The turret of a welding arm turns on the arm's base and carries the shoulder. Datum: the waist axis, with z up from the base's sole.

- Waist reducer, from below: body 182, flange 222, seat at z 190, eight M10 on 204. Its 160 mm gear wheel runs in grease up to z 238.
- Waist motor, upright: face at z 255, 102 from the axis, 200° round from forward; spigot 95, four M8 on 130. Its pinion is 52 across.
- Shoulder axis: crosswise, 150 forward, z 450. Reducer body 160, twelve M8 on 174, seat 28 to the right. Motor spigot 110, four M8 on 145, face 17 to the left. Both seats within 0.03 of one axis.
- Peak torque: waist 980 N m, shoulder 1,860 N m.
- Cables rise through the waist in a 55 mm tube and leave for both motors. The tube stands still, and a lip seal 55 x 68 x 8 above the gear wheel runs on it.
- The fixed base ends at z 178.
- Overrun stops: for the waist, a 20 mm pin, 24 deep in the underside and 124.5 behind the axis; for the shoulder, two lugs on the right, which meet a buffer on the lower arm, 122 from the shoulder axis.
- Brackets for the wire spool and the harness: seats at z 223, 130 out from the axis, 100° and 270° round from forward, each with two M8, 36 apart. The spool's pair lies 15 mm to the side, toward the rear.
- 40 a year.

Two drives at right angles must stay in line under 1,860 N m, so one stiff body holds both. Ductile iron is more than twice as stiff as aluminium, and most of its weight lies close to the waist, where it costs little acceleration. At 40 a year, a sand casting gives the hollow shape without expensive tooling.

The mould parts on the vertical mid-plane, and the shoulder barrel tapers 2° away from it. The tower is cored and open at the rear, which lets the core out. The motor leads pass outside it. Its walls are 14 to 16 mm at mid-height.

A 45 mm wall lies between the shoulder reducer's seat and its motor's face, with both seats bored on one axis. The gear room is 168 mm wide and ends at z 241, so the wheel has 4 mm round it and 3 mm above. The underside, at z 182, clears the base by 4 mm.

The model, in FreeCAD:

```python
"""Turret."""

import math
import FreeCAD as App
import Part
from FreeCAD import Vector

X, Y, Z = Vector(1, 0, 0), Vector(0, 1, 0), Vector(0, 0, 1)
DRAFT = 2  # degrees, on sand castings
LEAD_IN = 0.5
TOOLING = 7  # holes that hold a large piece down on the mill
ZERO_MARK = (3.5, 4.5)  # a reamed hole on each side of a joint: a gauge with two pins enters both at the joint's zero
STOP_PIN = (20, 46)
STOP_PIN_SUNK = 24
STOP_LUG = 22
PITCH = {3: 0.5, 4: 0.7, 5: 0.8, 6: 1, 8: 1.25, 10: 1.5, 12: 1.75, 16: 2}
TAP_DRILL = {3: 2.5, 4: 3.3, 5: 4.2, 6: 5, 8: 6.8, 10: 8.5, 12: 10.2, 16: 14}
SHOULDER_OUT = 150
SHOULDER_UP = 450
SERVO_130 = {"spigot": 110, "pcd": 145, "screw": 8}
SERVO_110 = {"spigot": 95, "pcd": 130, "screw": 8}
RV_50C = {"flange": 222, "body": 182, "length": 68, "seat": 40, "pcd": 204, "count": 8, "screw": 10}
RV_80N = {"flange": 189, "body": 160, "length": 69, "seat": 40, "pcd": 174, "count": 12, "screw": 8}
J1_FACE = 150
CABLE_TUBE = 55
STOP_R, J1_GAUGE = 124.5, (150, 135)  # the waist's stop; radius and angle of the gauge pin that sets its zero
TURRET_UNDER, TURRET_RING, TURRET_DRUM = 182, 385, 320
J1_SEAT = J1_FACE + RV_50C["seat"]
J1_MODULE, J1_WHEEL, J1_PINION, J1_MOTOR_AT, J1_MOTOR_FACE = 2, 78, 24, 200, 255
J1_CENTRES = J1_MODULE * (J1_WHEEL + J1_PINION) / 2
J1_GEAR_Z = 222
GEAR_ROOM = 168
GEAR_ROOM_TOP = 241
J1_SEAL = (68, 8)
GREASE_NIPPLE = (12, 68, 254)
J2_FACE, J2_MOTOR_FACE, J2_BARREL, J2_RIM = -68, 17, 210, -62
J2_STOP_R = 122
J2_LUGS = (-91, 151)
TOWER = [(200, 44, 164, -84, 126, 2.6), (275, 44, 168, -74, 120, 2.6), (330, 45, 196, -64, 74, 3), (380, 47, 230, -60, 34, 3.5), (450, 50, 250, -58, 13, 4)]  # z, back, front, right, left, fullness
TOWER_ROOM = [(218, 58, 144, -66, 108, 2.6), (275, 58, 149, -60, 104, 2.6), (330, 59, 180, -50, 58, 3), (342, 60, 190, -48, 46, 3)]
SHELF_Z, SHELF_R, SHELF_PITCH = 223, 130, 36  # seats of the spool bracket and the harness bracket
SPOOL_AT = 100
SPOOL_BACK = 30
HARNESS_AT = 270


def move(x=0, y=0, z=0):
    return App.Placement(Vector(x, y, z), App.Rotation())


def turn(axis, angle):
    return App.Placement(Vector(0, 0, 0), App.Rotation(axis, angle))


def on(at, out):
    """A place on a face: z points out of it."""
    across = Y if abs(out.x) > 0.9 else X
    return App.Placement(Vector(*at), App.Rotation(across, out.cross(across), out, "ZXY"))


def polar(r, angle):
    return r * math.cos(math.radians(angle)), r * math.sin(math.radians(angle))


def circle_of(face, count, pcd, start=0):
    return [face * move(*polar(pcd / 2, start + 360 * k / count)) for k in range(count)]


def case_holes(face, unit):
    return circle_of(face, unit["count"], unit["pcd"], 180 / unit["count"])


def motor_holes(face, motor):
    return circle_of(face, 4, motor["pcd"], 45)


def drill(body, places, d, depth):
    hole = Part.makeCylinder(d / 2, depth, Vector(0, 0, -depth))
    return body.cut([hole.transformed(place.toMatrix()) for place in places])


def tap(body, places, m, depth, blind=True):
    """A metric coarse thread; a blind one is drilled three pitches deeper."""
    body = drill(body, places, m, depth)
    if blind:
        body = drill(body, places, TAP_DRILL[m], depth + 3 * PITCH[m])
    return body


def grease_way(body, place, depth):
    """A passage to a gear room, tapped for a nipple or a plug."""
    body = drill(body, [place], 6, 10)
    return drill(body, [place], TAP_DRILL[6], depth)


def turned(points, place=App.Placement()):
    """Revolves (diameter, z) corners about the place's z."""
    corners = [Vector(d / 2, 0, z) for d, z in points]
    profile = Part.Face(Part.makePolygon(corners + corners[:1]))
    return profile.revolve(Vector(0, 0, 0), Z, 360).transformed(place.toMatrix())


def seat(body, face, steps):
    """A stepped bore into a face: (diameter, depth, lead-in) from the mouth down."""
    points, level = [(0, 0)], 0
    for d, depth, lead in steps:
        points += ([(d + 2 * lead, -level), (d, -level - lead)] if lead else [(d, -level)]) + [(d, -depth)]
        level = depth
    return body.cut(turned(points + [(0, -level)], face))


def wrap(circles):
    """The face inside a band laid anticlockwise round circles (x, y, r)."""
    following_circles = circles[1:] + circles[:1]
    runs = []
    for (ax, ay, ar), (bx, by, br) in zip(circles, following_circles):
        heading = math.atan2(by - ay, bx - ax) - math.asin((br - ar) / math.hypot(bx - ax, by - ay))
        out = Vector(math.sin(heading), -math.cos(heading), 0)
        runs.append((Vector(ax, ay, 0) + out * ar, Vector(bx, by, 0) + out * br))
    edges = []
    for (start, end), (following, _), (x, y, r) in zip(runs, runs[1:] + runs[:1], following_circles):
        centre = Vector(x, y, 0)
        middle = centre + ((end + following) * 0.5 - centre).normalize() * r
        edges += [Part.LineSegment(start, end).toShape(), Part.Arc(end, middle, following).toShape()]
    return Part.Face(Part.Wire(edges))


def rounded(points, r):
    """A polygon with its corners rounded."""
    corners = [Vector(x, y, 0) for x, y in points]
    arcs = []
    for before, corner, after in zip(corners[-1:] + corners[:-1], corners, corners[1:] + corners[:1]):
        back, ahead = (before - corner).normalize(), (after - corner).normalize()
        half = back.getAngle(ahead) / 2
        inward = (back + ahead).normalize()
        setback = r / math.tan(half)
        arcs.append((corner + back * setback, corner + inward * (r / math.sin(half) - r), corner + ahead * setback))
    edges = []
    for arc, following in zip(arcs, arcs[1:] + arcs[:1]):
        edges += [Part.Arc(*arc).toShape(), Part.LineSegment(arc[2], following[0]).toShape()]
    return Part.Face(Part.Wire(edges))


def rectangle(w, h, r):
    return rounded([(-w / 2, -h / 2), (w / 2, -h / 2), (w / 2, h / 2), (-w / 2, h / 2)], r)


def pad(face, place, height):
    """Extrudes a flat outline from a place, along its z."""
    return face.extrude(Vector(0, 0, height)).transformed(place.toMatrix())


def spline(points, ways):
    """A cubic through points at even parameters, with the given derivatives at its ends."""
    first, last = points[0] + ways[0] * (1 / 3), points[-1] - ways[1] * (1 / 3)
    sums = [p * 12 for p in points[1:-1]]
    sums[0] = sums[0] - first * 3
    sums[-1] = sums[-1] - last * 3
    weights = [7] + [8] * (len(sums) - 2) + [7]
    for i in range(1, len(sums)):
        sums[i] = sums[i] - sums[i - 1] * (2 / weights[i - 1])
        weights[i] -= 4 / weights[i - 1]
    inner = [sums[-1] * (1 / weights[-1])]
    for i in range(len(sums) - 2, -1, -1):
        inner = [(sums[i] - inner[0] * 2) * (1 / weights[i])] + inner
    curve = Part.BSplineCurve()
    curve.buildFromPolesMultsKnots([points[0], first, *inner, last, points[-1]], [4] + [1] * len(sums) + [4],
                                   [float(k) for k in range(len(points))], False, 3)
    return curve.toShape()


def section(x, y0, y1, z0, z1, n):
    """The outline across x of a cast link, widest at z = 0, the parting; n: 2 an ellipse, 6 nearly square."""
    y, half, edges = (y0 + y1) / 2, (y1 - y0) / 2, []
    for high in (z1, z0):
        lean = math.tan(math.radians(DRAFT)) * abs(high)
        turns = [k * math.pi / 400 for k in range(401)]
        rise = [abs(math.sin(t)) ** (2 / n) if 0 < k < 400 else 0 for k, t in enumerate(turns)]
        fine = [Vector(x, y + (half - lean * r) * math.copysign(abs(math.cos(t)) ** (2 / n), math.cos(t)), high * r) for t, r in zip(turns, rise)]
        run = [0]
        for a, b in zip(fine, fine[1:]):
            run.append(run[-1] + (b - a).Length)
        points, i = [fine[0]], 0
        for k in range(1, 12):
            s = run[-1] * k / 12
            while run[i + 1] <= s:
                i += 1
            points.append(fine[i] + (fine[i + 1] - fine[i]) * ((s - run[i]) / (run[i + 1] - run[i])))
        points.append(fine[-1])
        ways = [Vector(0, -lean, way * high).normalize() * (run[-1] / 12) for way in (1, -1)]
        edges.append(spline(points, ways))
    return Part.Wire(edges)


def flowing(rows, at, count=14):
    """A smooth solid through rows (x, y0, y1, z0, z1, n), lofted at even steps on curves that never overshoot them."""
    steps = [b[0] - a[0] for a, b in zip(rows, rows[1:])]
    rates = [[(v - u) / h for u, v in zip(a, b)] for a, b, h in zip(rows, rows[1:], steps)]
    slopes = [rates[0], *([2 * p * q / (p + q) if p * q > 0 else 0 for p, q in zip(a, b)] for a, b in zip(rates, rates[1:])), rates[-1]]
    sections = []
    for i in range(count):
        s, k = i * sum(steps) / (count - 1), 0
        while k < len(steps) - 1 and s > steps[k]:
            s, k = s - steps[k], k + 1
        t, h = s / steps[k], steps[k]
        row = [(1 + 2 * t) * (1 - t) ** 2 * a + t * (1 - t) ** 2 * h * p + t * t * (3 - 2 * t) * b + t * t * (t - 1) * h * q for a, b, p, q in zip(rows[k], rows[k + 1], slopes[k], slopes[k + 1])]
        sections.append(section(*row))
    return Part.makeLoft(sections, True, False, False, 8).transformed(at.toMatrix())


def drafted(d, height):
    """A cast diameter at that height from the parting."""
    return d - 2 * abs(height) * math.tan(math.radians(DRAFT))


def radial(centre, angle, r):
    """A place on a rim about a y axis, so many degrees forward from its top."""
    return move(*centre) * turn(Y, angle) * move(0, 0, r)


J1_MOTOR = turn(Z, J1_MOTOR_AT) * move(J1_CENTRES, 0, J1_MOTOR_FACE)
J1_MOTOR_PAD = [(-118, 0, 58), (-118, -88, 26), (-34, -64, 18), (-62, 0, 46)]
J1_MOTOR_SEAT = [(SERVO_110["spigot"], 6, LEAD_IN), (60, J1_MOTOR_FACE - J1_GEAR_Z + 4, 0)]
TURRET_UNDERSIDE = on((0, 0, TURRET_UNDER), -Z)
J1_REDUCER_SEAT = [(RV_50C["flange"] + 2, J1_SEAT - TURRET_UNDER, 0), (RV_50C["body"], J1_FACE + RV_50C["length"] + 1 - TURRET_UNDER, LEAD_IN), (GEAR_ROOM, GEAR_ROOM_TOP - TURRET_UNDER, 0),
                   (J1_SEAL[0], GEAR_ROOM_TOP + J1_SEAL[1] - TURRET_UNDER, LEAD_IN), (CABLE_TUBE + 4, J1_MOTOR_FACE + 2 - TURRET_UNDER, 0)]
J2_CENTRE = (SHOULDER_OUT, 0, SHOULDER_UP)
J2_AXIS = on(J2_CENTRE, Y)
J2_MOUTH, J2_MOTOR = on((SHOULDER_OUT, J2_RIM, SHOULDER_UP), -Y), J2_AXIS * move(0, 0, J2_MOTOR_FACE)
J2_SEAT = [(RV_80N["flange"] + 2, J2_FACE + RV_80N["seat"] - J2_RIM, 0), (RV_80N["body"], J2_FACE + RV_80N["length"] + 1 - J2_RIM, LEAD_IN)]
J2_MOTOR_SEAT = [(SERVO_130["spigot"], J2_MOTOR_FACE - J2_FACE - RV_80N["length"], LEAD_IN)]
J2_MOTOR_SCOOP, UPRIGHT = 192, App.Placement(Vector(0, 0, 0), App.Rotation(Z, X, Y, "ZXY"))
SHELVES = [turn(Z, SPOOL_AT) * move(SHELF_R, SPOOL_BACK / 2, SHELF_Z), turn(Z, HARNESS_AT) * move(SHELF_R, 0, SHELF_Z)]
SHELF, TURRET_TOOLING = (74, 76, 11), circle_of(TURRET_UNDERSIDE, 4, 354, 45)
J1_STOP, TURRET_GAUGE = TURRET_UNDERSIDE * move(-STOP_R, 0), (on((*polar(*J1_GAUGE), TURRET_UNDER), -Z), 48)
J1_VENT = (GREASE_NIPPLE[0], -GREASE_NIPPLE[1], GREASE_NIPPLE[2])
J2_GREASE = (radial((SHOULDER_OUT, 8, SHOULDER_UP), -65, J2_BARREL / 2), 54)
TURRET_ZERO = radial((SHOULDER_OUT, -50, SHOULDER_UP), 90, drafted(J2_BARREL, 48) / 2)


def shelf_holes(shelf):
    return [shelf * move(0, y) for y in (-SHELF_PITCH / 2, SHELF_PITCH / 2)]


def stop_lug(place, height):
    """A stop lug with draft, raised from a place along its z."""
    lean = height * math.tan(math.radians(DRAFT))
    foot = rectangle(STOP_LUG, 48, 4)
    tip = rectangle(STOP_LUG - 2 * lean, 48 - 2 * lean, 4 - lean).translated(Vector(0, 0, height))
    return Part.makeLoft([foot.OuterWire, tip.OuterWire], True, True).transformed(place.toMatrix())


def turret_outside():
    """Parted on y = 0: drum with its ring, the pad of the J1 motor, the tower and the J2 barrel."""
    turret = turned([(0, TURRET_UNDER), (TURRET_RING - 6, TURRET_UNDER), (TURRET_RING, TURRET_UNDER + 4), (TURRET_RING, 193), (TURRET_RING - 8, 197), (TURRET_DRUM + 10, 200), (TURRET_DRUM, 205),
                     (TURRET_DRUM - 2, 220), (TURRET_DRUM - 12, 225), (208, 231), (196, 237), (192, 247), (182, 251), (0, 256)])
    turret = turret.fuse(pad(wrap(J1_MOTOR_PAD), move(0, 0, 196), J1_MOTOR_FACE - 196))
    turret = turret.fuse(flowing(TOWER, UPRIGHT))
    turret = turret.fuse(turned([(0, J2_RIM), (drafted(J2_BARREL, J2_RIM), J2_RIM), (J2_BARREL, 0), (J2_BARREL - 2, J2_MOTOR_FACE - 5), (J2_BARREL - 10, J2_MOTOR_FACE), (0, J2_MOTOR_FACE)], J2_AXIS))
    for angle in J2_LUGS:
        turret = turret.fuse(stop_lug(radial(J2_CENTRE, angle, J2_STOP_R - 10) * turn(X, 90), -J2_RIM - 2))
    return turret.removeSplitter()


def tower_room():
    """The cored inside of the tower, open to the rear."""
    room = flowing(TOWER_ROOM, UPRIGHT, 8)
    room = drill(room, [move(0, 0, 262)], 196, 60)
    room = room.fuse(pad(rounded([(-44, 266), (80, 266), (30, 326), (-38, 326)], 12), on((30, 0, 0), X), 70))
    return room.removeSplitter()


def make_turret():
    turret = turret_outside().cut(tower_room())
    turret = seat(turret, TURRET_UNDERSIDE, J1_REDUCER_SEAT)
    turret = tap(turret, case_holes(on((0, 0, J1_SEAT), -Z), RV_50C), RV_50C["screw"], 19)
    turret = drill(turret, [J1_STOP], STOP_PIN[0], STOP_PIN_SUNK)
    turret = drill(turret, [TURRET_GAUGE[0]], TOOLING, TURRET_GAUGE[1])
    turret = tap(turret, [move(*GREASE_NIPPLE), move(*J1_VENT)], 6, GREASE_NIPPLE[2] - GEAR_ROOM_TOP, blind=False)
    turret = drill(turret, TURRET_TOOLING, TOOLING, 20)
    turret = seat(turret, J1_MOTOR, J1_MOTOR_SEAT)
    turret = tap(turret, motor_holes(J1_MOTOR, SERVO_110), SERVO_110["screw"], 15)
    for shelf in SHELVES:
        turret = turret.cut(pad(rectangle(*SHELF), shelf, 30))
        turret = tap(turret, shelf_holes(shelf), 8, 17)
    turret = seat(turret, J2_MOUTH, J2_SEAT)
    turret = tap(turret, case_holes(J2_MOUTH * move(0, 0, -J2_SEAT[0][1]), RV_80N), RV_80N["screw"], 18)
    turret = drill(turret, [J2_MOTOR * move(0, 0, 60)], J2_MOTOR_SCOOP, 60)
    turret = seat(turret, J2_MOTOR, J2_MOTOR_SEAT)
    turret = tap(turret, motor_holes(J2_MOTOR, SERVO_130), SERVO_130["screw"], 15, blind=False)
    turret = grease_way(turret, *J2_GREASE)
    turret = drill(turret, [TURRET_ZERO], *ZERO_MARK)
    return turret.removeSplitter()


result = make_turret()
Part.show(result)
```
